Design the lever that joins a powered prosthesis's thigh to its knee. Positions are (forward, up) from the knee axis, knee straight.

- Above: an adapter with four M6 on a 36 mm square, its face at 55; the screws enter 11 mm. At push-off the wearer presses down on it with 1.13 kN.
- Knee: a 12 mm axle at (0, 0), fixed in this part. Bush flanges on both sides leave 50.3 mm.
- Actuator: a 10 mm pin at (-62, 45) through an eye 31.7 wide over its flanges, radius 11, which swings about 100° up to the last stop. At worst 3.7 kN.
- The shank's horn, 30 wide and of radius 38 about the axis, turns inside this part through 94.5°. Its mouth must admit no finger.
- Straight stop: a pad on the horn, 30 wide, bears on a plane through the axis, leaning 45° back, from 16 to 38 mm out. 5.9 kN, three million times.
- Bent stop: two pads, 24 × 9, bear from below at (-52, 26.6), 20.5 either side; their faces rise 8° rearward.
- Sweat; two a year.

Three million push-offs at 5.9 kN call for 7075-T6. At two a year I mill it from solid, then tumble and anodise it.

The body is 50 wide, which leaves 0.15 mm beside each bush flange. A pocket 36 wide, cut from below, takes the horn with 3 mm either side. Its roof is at 39, 1 mm over the horn. A 7 mm web closes it behind and gives the pad its 45° face; a lip closes it in front.

The 7 mm cheeks hold the axle. At push-off it bears the stop's 5.9 kN and the wearer's 1.13 kN, 45° apart, which make 6.75 kN: 6,750 / (2 × 7 × 12) = 40 MPa of bearing pressure. Two M4 set screws from the front lock it.

Behind the deck, a slot 32 wide takes the eye and leaves cheeks of 9 mm. They carry the crank pin above, and the two bent-stop pads land under them.

The deck is 16 thick over the pocket, but 13.5 along a groove 13 mm behind the axis, where the cut along the web runs up past the roof. That is still enough for blind M6 threads 12.5 deep: their holes, drilled 14.5 deep, end beside the groove, about 1 mm clear of the pocket.

Pocket corners of 5.5 mm suit a stout cutter, but along the web they would leave only 25 mm of its face flat: the sides of the 30 mm pad would ride up to 0.6 mm on them and touch before the knee is straight. So the two corners along the web are 3 mm. That leaves 36 − 2 × 3 = 30 mm flat, and the whole pad bears, at 5,900 / (30 × 22) = 8.9 MPa. A long-reach 6 mm cutter finishes them in light passes, 58 mm deep. The other corners stay at 5.5 mm, which keeps the pocket clear of the M6 holes.

The tighter corners notch the web where it bends most. Held by the cheeks alone, it takes 20.4 N m there, or 20,400 / (22 × 7² / 6) = 114 MPa, and the notch adds about a fifth: some 140 MPa at each push-off. That is ±70 about its mean, where anodised 7075-T6 bears about ±90.

CAD program (FreeCAD, mm):

```python
"""Moment arm."""

import math
import FreeCAD as App
import Part
from FreeCAD import Vector

CRANK = (-62, 45)
LEAD_IN = 0.5
PITCH = {2.5: 0.45, 3: 0.5, 4: 0.7, 5: 0.8, 6: 1, 8: 1.25}
ADAPTER_PITCH = 36
FOUR_HOLES = [(x * ADAPTER_PITCH / 2, y * ADAPTER_PITCH / 2) for x in (-1, 1) for y in (-1, 1)]
ARM_W, ARM_TOP, HUB_R, ARM_TIP_R = 50, 55, 19, 13
ARM_NOSE, ARM_CHIN, DECK_BACK = 28, 27.5, -28
ARM_ROOT, ARM_SLOPE = -34, 8  # where its underside leaves the web, and the degrees at which it rises from there
ARM_GAP, SLOT_END, SLOT_R = 32, -36, 7  # the slot for the actuator's eye
ADAPTER_TAP = 12.5
POCKET_W, POCKET_ROOF, POCKET_R, POCKET_BLEND, LIP_X, LIP_Z = 36, 39, 5.5, 1.5, 22, 32.5
WEB_LEAN, WEB_T, WEB_UNDER, WEB_ROOM, POCKET_BACK = 45, 7, 11, 20.5, -10.5
WEB_R = 3  # the pocket's corners along the web, which leave its face flat over the extension pad's whole width
CHEEK_Y = (ARM_W + POCKET_W) / 4
AXLE_D = 12
PIN_D = 10
SIDES = (-1, 1)


def lead_in(d, place, inward, size=LEAD_IN):
    return Part.makeCone(d / 2 + size, d / 2, size, place, inward)


def tapped(m, depth, place):
    """A blind thread, drilled two pitches deeper."""
    down = Vector(0, 0, -1)
    return [bore(m, depth, place, down), bore(m - PITCH[m], depth + 2 * PITCH[m], place, down)]


def bore(d, depth, place, inward):
    return Part.makeCylinder(d / 2, depth, place, inward)


def rounded_outline(corners):
    """The edges of a polygon from (x, y, corner radius), the closing one last."""
    points = [Vector(x, y, 0) for x, y, radius in corners]
    count = len(points)
    bends = []
    for i, (x, y, radius) in enumerate(corners):
        p = points[i]
        before = (points[i - 1] - p).normalize()
        after = (points[(i + 1) % count] - p).normalize()
        half = before.getAngle(after) / 2
        reach = radius / math.tan(half)
        middle = p + (before + after).normalize() * (radius / math.sin(half) - radius)
        bends.append((p + before * reach, middle, p + after * reach))
    edges = []
    for i, (start, middle, end) in enumerate(bends):
        if corners[i][2]:
            edges.append(Part.Arc(start, middle, end).toShape())
        edges.append(Part.LineSegment(end, bends[(i + 1) % count][0]).toShape())
    return edges


WEB = App.Placement(Vector(0, 0, 0), App.Rotation(Vector(0, 1, 0), -WEB_LEAN))  # its z runs outward along the web's face
# Frame, back, front, roof, radius of the back corners
POCKET_CUTS = [
    (App.Placement(), -2 * HUB_R, 2 * HUB_R, WEB_UNDER, POCKET_R),
    (App.Placement(), POCKET_BACK, 2 * HUB_R, LIP_Z, POCKET_R),
    (App.Placement(), POCKET_BACK, LIP_X, POCKET_ROOF, POCKET_R),
    (WEB, 0, WEB_ROOM, POCKET_ROOF, WEB_R),
]


def web_back(x, flexion=0):
    """The height of the web's back, with the knee bent so far."""
    lean = math.radians(WEB_LEAN + flexion)
    return -(WEB_T + x * math.cos(lean)) / math.sin(lean)


def arm_under(x):
    """The height of the arm's underside, behind the web."""
    return web_back(ARM_ROOT) + (ARM_ROOT - x) * math.tan(math.radians(ARM_SLOPE))


def arm_outline():
    tip, scoop = CRANK[0] - ARM_TIP_R, ARM_TOP - 4
    edges = rounded_outline([
        (HUB_R, 0, 0), (HUB_R, ARM_CHIN, 8), (ARM_NOSE, ARM_CHIN + ARM_NOSE - HUB_R, 8), (ARM_NOSE, ARM_TOP, 2.5),
        (DECK_BACK, ARM_TOP, 6), (-41, scoop, 20), (tip, CRANK[1] + 17, ARM_TIP_R),
        (tip, arm_under(tip), 9), (ARM_ROOT, web_back(ARM_ROOT), 7), (-HUB_R, web_back(-HUB_R), 8), (-HUB_R, 0, 0),
    ])
    # The hub's round underside closes the outline
    edges[-1] = Part.Arc(Vector(-HUB_R, 0, 0), Vector(0, -HUB_R, 0), Vector(HUB_R, 0, 0)).toShape()
    return Part.Face(Part.Wire(edges))


def arm_pocket(back, front, back_r):
    """A cut between the cheeks, seen along the cutter."""
    half = POCKET_W / 2
    return Part.Face(Part.Wire(rounded_outline([(back, -half, back_r), (front, -half, POCKET_R), (front, half, POCKET_R), (back, half, back_r)])))


def arm_slot():
    """The way between the cheeks, behind the deck, in plan."""
    return Part.Face(Part.Wire(rounded_outline([(SLOT_END, -ARM_GAP / 2, SLOT_R), (SLOT_END, ARM_GAP / 2, SLOT_R), (-90, ARM_GAP / 2, 0), (-90, -ARM_GAP / 2, 0)])))


arm = arm_outline().translated(Vector(0, 0, -ARM_W / 2)).extrude(Vector(0, 0, ARM_W))
arm = arm.rotated(Vector(0, 0, 0), Vector(1, 0, 0), 90)

for frame, back, front, roof, back_r in POCKET_CUTS:
    cut = arm_pocket(back, front, back_r).translated(Vector(0, 0, roof)).extrude(Vector(0, 0, -roof - HUB_R - 1))
    cut = cut.makeFillet(POCKET_BLEND, [e for e in cut.Edges if e.CenterOfMass.z > roof - 0.01])
    cut.Placement = frame
    arm = arm.cut(cut).removeSplitter()
arm = arm.cut(arm_slot().extrude(Vector(0, 0, 70))).removeSplitter()

holes = []
for d, (x, z) in ((AXLE_D, (0, 0)), (PIN_D, CRANK)):
    for s in SIDES:
        place, inward = Vector(x, s * ARM_W / 2, z), Vector(0, -s, 0)
        holes.append(bore(d, ARM_W / 2, place, inward))
        holes.append(lead_in(d, place, inward))
for x, y in FOUR_HOLES:
    holes += tapped(6, ADAPTER_TAP, Vector(x, y, ARM_TOP))
for s in SIDES:  # set screws onto the axle
    holes.append(bore(4, HUB_R + 1, Vector(HUB_R + 1, s * CHEEK_Y, 0), Vector(-1, 0, 0)))
for hole in holes:
    arm = arm.cut(hole)

result = arm.removeSplitter()
Part.show(result)
```
